This piece leads a foil strip from its coil to an index wheel and locks that wheel. Datum: (x, y) from the housing's base centre, depth forward from its seam.

Shell pegs of 1.8 mm stand at (−6, 59) and (14.3, 52.1); their distance scatters by 0.16 mm. Posts round them leave 1.2 mm, centred on the seam.

The strip is 15 mm wide, centred at depth 2.1, with pockets 10.2 mm wide and 2.5 mm deep facing inward. It leaves a coil round (3.5, 27.5) that shrinks from 50 mm, passes blades with its lid at (0, 66.6), and meets the wheel at (−24.3, 51.5).

The wheel has four vanes of 6.8 mm radius with heads 28 degrees wide, one resting at −74.5 degrees. Hold it both ways against a 20 N pull on the strip, until a dog of 8.2 mm radius, behind depth −4.95, pushes the lock off.

The cap's bead needs a springy catch at (0, 66.7), depth 11.2, in a 4.6 mm notch. Quantity: 2,000,000 yearly.

Two springs and a sliding guide in one piece call for acetal, moulded across the thickness with two slides for the strip's channel.

The guide is an arch that puts the lid at the blades' height. It starts in a nose of 8 mm radius, so the strip runs on smoothly whatever the coil's size. Two rails carry the strip's edges. The pockets hang between them with 0.17 to 0.3 mm at each side and 0.5 mm below.

A round hole on one peg sets the position. A slot on the other gives 0.25 mm each way, more than the pegs' scatter.

The lock is an arm 2.1 mm thick, whose square slot takes a vane's head with 0.22 mm on each side. Square faces hold both ways; sloping ones would let a pull on the strip cam the lock off. A separate shoe behind the slot meets the dog, ramped where the dog runs in.

The cap's catch sits on its own arm, 1.4 mm thick and rooted 8 mm to the side. Both arms are unstressed at rest, so they keep their shape in storage.

The part in FreeCAD (millimetres):

```python
"""Chassis."""

import math

import FreeCAD as App
import Part
from FreeCAD import Vector

gap = 0.25
draft = 0.6
arch_c = (0, 39.2)
pivot = (-24.3, 51.5)
notch_w = 4.6
peg_d = 1.8
web = 1.2
peg_play = 0.06
peg_float = 0.25
arch_peg = (-6, 59)
strip_z = 2.1
foil = 0.2
pocket_w = 10.2
pocket_deep = 2.5
guide_r = 27.3
guide_from, guide_to, nose_r, nose_from, rail, web_r = 42, 110, 8, -45, 1.1, 17.3
wheel_back = -6.2
vane_r = 6.8
tip_angle = 28
vane_rest = -74.5
dog_r = 8.2
lift = 1.4
lock_root, lock_foot, lock_t, lock_bend, lock_way, lock_span, shoe_from, backlash = (-4.5, 55.6), (5, 62.2), 2.1, 2.7, -61, 32, -22, 0.22
bead_z = 11.2
bead_y = 66.7
catch_t, catch_arm_t, catch_root, catch_barb = 0.9, 1.4, 8, 0.55


def polar(r, angle, centre=(0, 0)):
    a = math.radians(angle)
    return (centre[0] + r * math.cos(a), centre[1] + r * math.sin(a))


origin, up = Vector(0, 0, 0), Vector(0, 0, 1)
slope = math.tan(math.radians(draft))
rail_r, floor_r = guide_r - foil / 2 - 0.03, guide_r - pocket_deep - 0.5
rails = (strip_z - pocket_w / 2 - 0.3, strip_z + pocket_w / 2 + 0.3)
nose_off = guide_r - nose_r
nose_c = polar(nose_off, guide_from, arch_c)
chassis_pegs = [arch_peg, nose_c]
root_way = math.degrees(math.atan2(pivot[1] - lock_root[1], pivot[0] - lock_root[0]))
lock_c = polar(math.dist(lock_root, pivot), root_way - lock_bend, lock_root)  # the lock's arcs lie round the pivot while the dog lifts it
shoe_in, shoe_out, lips_z = dog_r - 0.3, dog_r + 1.2, wheel_back + lift + 0.1


def polygon(points):
    """A flat face with straight sides."""
    return Part.Face(Part.makePolygon(points + points[:1]))


def turned(profile, centre, a0, a1):
    """A profile of (r, z) points, turned round a centre."""
    face = polygon([Vector(*polar(r, a0, centre), z) for r, z in profile])
    return face.revolve(Vector(*centre, 0), up, a1 - a0)


def sector(centre, r0, r1, a0, a1, z0, z1, narrow=0):
    """A piece of a ring, whose round sides may narrow from z0 to z1."""
    inset = abs(z1 - z0) * narrow
    return turned([(r0, z0), (r1, z0), (r1 - inset, z1), (r0 + inset, z1)], centre, a0, a1)


def trim(start, end, side):
    """A cutter for a drafted flat side: it lies right of the line at z = 0 (left if side is -1)."""
    a, b = Vector(*start, 0), Vector(*end, 0)
    along = (b - a).normalize()
    out = along.cross(Vector(0, 0, side))
    profile = [(0, 0), (-10 * slope, 10), (2, 10), (2, -10), (-10 * slope, -10)]
    face = polygon([a - along * 2 + out * x + up * z for x, z in profile])
    return face.extrude(b - a + along * 4)


# arch that carries the strip's edges, with a round nose that leads the strip in from a coil of any size
guide_in = floor_r - rail
parts = []
for end_z in (rails[1] + rail, rails[0] - rail):
    parts.append(sector(arch_c, guide_in, rail_r, guide_from, guide_to + 1, 0, end_z, slope))
    parts.append(sector(nose_c, guide_in - nose_off, rail_r - nose_off, nose_from - 1, guide_from, 0, end_z, slope))
piece = parts[0].multiFuse(parts[1:])
piece = piece.cut(trim(polar(guide_in, guide_to, arch_c), polar(rail_r, guide_to, arch_c), -1))
piece = piece.cut(trim(polar(guide_in - nose_off, nose_from, nose_c), polar(rail_r - nose_off, nose_from, nose_c), 1))

for centre, less, start, end in ((arch_c, 0, guide_from, guide_to + 2), (nose_c, nose_off, nose_from - 2, guide_from)):  # channel for the pockets
    channel = turned(
        [
            (floor_r - less, rails[0] + 0.15),
            (rail_r + 1 - less, rails[0] - 0.05),
            (rail_r + 1 - less, rails[1] + 0.05),
            (floor_r - less, rails[1] - 0.15),
        ],
        centre, start, end,
    )
    piece = piece.cut(channel)

# web between the shells' posts
plate = sector(arch_c, web_r, floor_r - rail / 2, guide_from, guide_to - 1, -web / 2, web / 2)
plate = plate.multiFuse(
    [Part.makeCylinder(2.1, web, Vector(*peg, -web / 2)) for peg in chassis_pegs]
    + [sector(nose_c, 2, floor_r - rail / 2 - nose_off, nose_from + 5, guide_from + 5, -web / 2, web / 2)]
)
# a round hole sets the chassis; a slot that points at it takes up the scatter between the pegs
peg_r = (peg_d + peg_play) / 2
peg_hole = Part.makeCylinder(peg_r, 2 * web, Vector(*arch_peg, -web))
a, b = Vector(-peg_float, -peg_r, -web), Vector(peg_float, -peg_r, -web)
c, d = Vector(peg_float, peg_r, -web), Vector(-peg_float, peg_r, -web)
slot_wire = Part.Wire([
    Part.LineSegment(a, b).toShape(),
    Part.Arc(b, Vector(peg_float + peg_r, 0, -web), c).toShape(),
    Part.LineSegment(c, d).toShape(),
    Part.Arc(d, Vector(-peg_float - peg_r, 0, -web), a).toShape(),
])
peg_slot = Part.Face(slot_wire).extrude(Vector(0, 0, 2 * web))
peg_slot.rotate(origin, up, math.degrees(math.atan2(nose_c[1] - arch_peg[1], nose_c[0] - arch_peg[0])))
peg_slot.translate(Vector(*nose_c, 0))
piece = piece.fuse(plate.cut(peg_hole).cut(peg_slot))

# lock arm, which runs on as a rib to the guide
lock_tip = polar((shoe_in + shoe_out) / 2, vane_rest + lock_span - 10, lock_c)
arm_length = math.dist(lock_foot, lock_tip)
arm_deep = -(lips_z + 0.4)
inset = arm_deep * slope
x, y = arm_length / 2, lock_t / 2
lock_arm = Part.makeWedge(-x, 0, -y, -y + inset, -x + inset, x, arm_deep, y, y - inset, x - inset)
lock_arm.rotate(origin, Vector(1, 0, 0), -90)
lock_arm = lock_arm.fuse(Part.makeBox(arm_length, lock_t, web / 2 - 0.1, Vector(-x, -y, 0)))
lock_arm.rotate(origin, up, math.degrees(math.atan2(lock_foot[1] - lock_tip[1], lock_foot[0] - lock_tip[0])))
lock_arm.translate(Vector((lock_foot[0] + lock_tip[0]) / 2, (lock_foot[1] + lock_tip[1]) / 2, 0))
piece = piece.fuse(lock_arm)

# head: its slot takes a vane's head, square on both sides
head = sector(lock_c, shoe_in - 0.06, shoe_out, vane_rest - lock_span - 1, vane_rest + lock_span + 1, 0, lips_z, slope)
back, ahead = (polar(vane_r, vane_rest + side * tip_angle / 2 - lock_way)[1] + side * backlash for side in (-1, 1))
lip_r, lip_chamfer, lip_deep = vane_r + 0.3, 0.2, 1.6
way = math.radians(lock_way)
slot_off = (pivot[1] - lock_c[1]) * math.cos(way) - (pivot[0] - lock_c[0]) * math.sin(way)
for side, edge in ((-1, back), (1, ahead)):  # a lip on each side of the slot, chamfered, rooted in the ring
    lip_end = vane_rest + side * lock_span
    lip_slot = lock_way + math.degrees(math.asin((edge + slot_off) / lip_r))
    corner = polar(lip_r, lip_slot, lock_c)
    step = side * math.degrees(lip_chamfer / lip_r)
    a0, a1 = sorted((lip_end + side, lip_slot - side * 8))
    lip = sector(lock_c, lip_r, lip_r + lip_deep, a0, a1, 0, lips_z, slope)
    slot_start = polar(lip_chamfer, lock_way, corner)
    for start, end in (
        (polar(lip_r + lip_chamfer, lip_end, lock_c), polar(lip_r, lip_end - step, lock_c)),
        (polar(lip_r, lip_slot + step, lock_c), slot_start),
        (slot_start, polar(lip_deep, lock_way, corner)),
    ):
        lip = lip.cut(trim(start, end, side))
    head = head.fuse(lip).cut(trim(polar(shoe_out, lip_end, lock_c), polar(lip_r, lip_end, lock_c), side))
piece = piece.fuse(head)

# its shoe, ramped where the dog runs in
shoe_z = lips_z + 0.5
shoe = sector(lock_c, shoe_in, shoe_out - 0.15, vane_rest - lock_span, vane_rest + lock_span - 1, shoe_z, wheel_back)
ramp = polygon([
    Vector(dog_r - 2.3, 0.9, 0),
    Vector(dog_r + 1.7, -0.9, 0),
    Vector(dog_r + 1.7, -3, 0),
    Vector(dog_r - 2.3, -3, 0),
]).extrude(Vector(0, 0, wheel_back - shoe_z))
ramp.rotate(origin, up, vane_rest + shoe_from)
ramp.translate(Vector(*pivot, shoe_z))
piece = piece.fuse(shoe.cut(ramp))

# springy arm of the cap's catch, rooted on the front rail
front = bead_z - 0.1
back = front - catch_arm_t
foot = rails[1] + rail / 2
arm_from = gap - notch_w / 2
arm_to = arm_from + catch_root + 4
arm = Part.makeBox(arm_to - arm_from, floor_r + 0.5, catch_arm_t, Vector(arm_from, arch_c[1], back)).fuse(
    Part.makeBox(arm_to - catch_root - 0.2, floor_r + 0.5, back - foot, Vector(catch_root + 0.2, arch_c[1], foot))
)
ring_base = Vector(*arch_c, foot - 1)
ring = Part.makeCylinder(rail_r - 0.4, front - foot + 2, ring_base).cut(
    Part.makeCylinder(floor_r - rail + 0.15, front - foot + 2, ring_base)
)
piece = piece.fuse(arm.common(ring))

# the catch, which shows in the front notch
low, nose, back = arch_c[1] + floor_r, bead_z + catch_barb, front - catch_t
catch_w = notch_w - 2 * gap
catch = polygon([
    Vector(-catch_w / 2, y, z)
    for y, z in (
        (low, back),
        (bead_y + 1.7, back),
        (bead_y + 1.7, front - 0.1),
        (bead_y + 0.9, nose),
        (bead_y + 0.55, nose),
        (bead_y - 0.05, front),
        (low, front),
    )
]).extrude(Vector(catch_w, 0, 0))
piece = piece.fuse(catch)

result = piece.removeSplitter()
Part.show(result)
```
